The spindle of a rotary oil swivel must turn with a robot's turret but be held by it in no other way, because it floats by up to 4 mm to every side. Its 12 mm drive pin stands 48 mm from the slew axis and rises from 4 mm below to 13 mm above the turret plate's upper face; the plate has a 118 mm hole round the axis and two M8 threads, 76 mm from the axis as measured along the pin's radius and 18 mm to either side of it. Seal drag is taken as 50 N m in both directions, in oil and dust, and 40 pieces a year are wanted.

Clamping the spindle would load its seals with every error between turret and hull. An open slot round the pin passes on only the push that turns it.

The drag makes 50 / 0.048 = about 1 kN at the pin. With a single pin the same force also pushes the spindle sideways, and the swivel's own guides must bear it. A flat plate of 8 mm S355 carries that easily over its short overhang, and lies wholly within the pin's height.

The slot points at the slew axis and is 12.5 mm wide, so the pin has 0.25 mm on each side and little backlash. It is open inward, and its closed end lies 4.25 mm behind the pin, more than the spindle's float. Nothing bears on the pin from above.

Two 9 mm holes take the M8 screws. The plate is 62 mm wide there and narrows to 26 mm at the slot's mouth. Laser cutting makes outline, slot and holes at once, and paint finishes it.

The model, in build123d:

```python
"""Manifold fork. It turns the manifold's spindle by its pin and holds it in no other way: the spindle has 4 of room in height and to every side."""

import math
from collections import namedtuple
from build123d import *

CLEAR = {3: 3.4, 4: 4.5, 6: 6.6, 8: 9, 10: 11, 12: 13.5, 16: 17.5}
MANIFOLD_SCREWS = [(-76, -18), (-76, 18)]
MANIFOLD_FORK_T = 8
DRIVER_X = -48
DRIVER_D = 12
DRIVER_PLAY = 0.5
Lobe = namedtuple("Lobe", "x y r")


def polar(r, degrees):
    return Vector(r * math.cos(math.radians(degrees)), r * math.sin(math.radians(degrees)))


def bearing(a, b):
    """The direction from a to b in degrees."""
    way = Vector(b) - Vector(a)
    return math.degrees(math.atan2(way.Y, way.X))


def outline(*corners):
    """A face, drawn counterclockwise: (x, y) is a corner, (x, y, r) a rounded one, and a Lobe an arc about its centre (r < 0: hollow)."""
    spots = [Vector(c[0], c[1]) for c in corners]
    radii = [c.r if isinstance(c, Lobe) else 0 for c in corners]
    ways = [bearing(a, b) + math.degrees(math.asin((p - q) / (b - a).length))
            for a, b, p, q in zip(spots, spots[1:] + spots[:1], radii, radii[1:] + radii[:1])]
    turns = []
    for corner, spot, r, before, after in zip(corners, spots, radii, ways[-1:] + ways, ways):
        turn = (after - before + 180) % 360 - 180
        if r:
            turn = (after - before) % 360 if r > 0 else -((before - after) % 360)
        elif len(corner) == 3:
            r = math.copysign(corner[2], turn)
            spot += polar(r / math.cos(math.radians(turn / 2)), before + turn / 2 + 90)
        turns.append([spot + polar(r, before + turn * k / 2 - 90) for k in range(3)])
    edges = []
    for here, ahead in zip(turns, turns[1:] + turns[:1]):
        if (here[0] - here[2]).length > 1e-6:
            edges.append(Edge.make_three_point_arc(*here))
        edges.append(Edge.make_line(here[2], ahead[0]))
    return Face(Wire(edges))


def holes(d, *spots, on=None, depth=1000):
    """Holes in the piece that is being built, square to the plane "on"."""
    with Locations(*[(on or Plane.XY).location * Pos(*spot) for spot in spots]):
        Hole(d / 2, depth)


(x, y), tip, r = MANIFOLD_SCREWS[1], DRIVER_X + 6, (DRIVER_D + DRIVER_PLAY) / 2
half = [(tip, 13, 2), (x + 14, y + 13, 10), (x - 14, y + 13, 10)]
with BuildPart() as part:
    extrude(outline(*half, *[(u, -v, w) for u, v, w in reversed(half)]), MANIFOLD_FORK_T)
    extrude(outline(Lobe(DRIVER_X - 4, 0, r), (0, -r), (0, r)), MANIFOLD_FORK_T, mode=Mode.SUBTRACT)
    holes(CLEAR[8], *MANIFOLD_SCREWS)

result = part.part
```
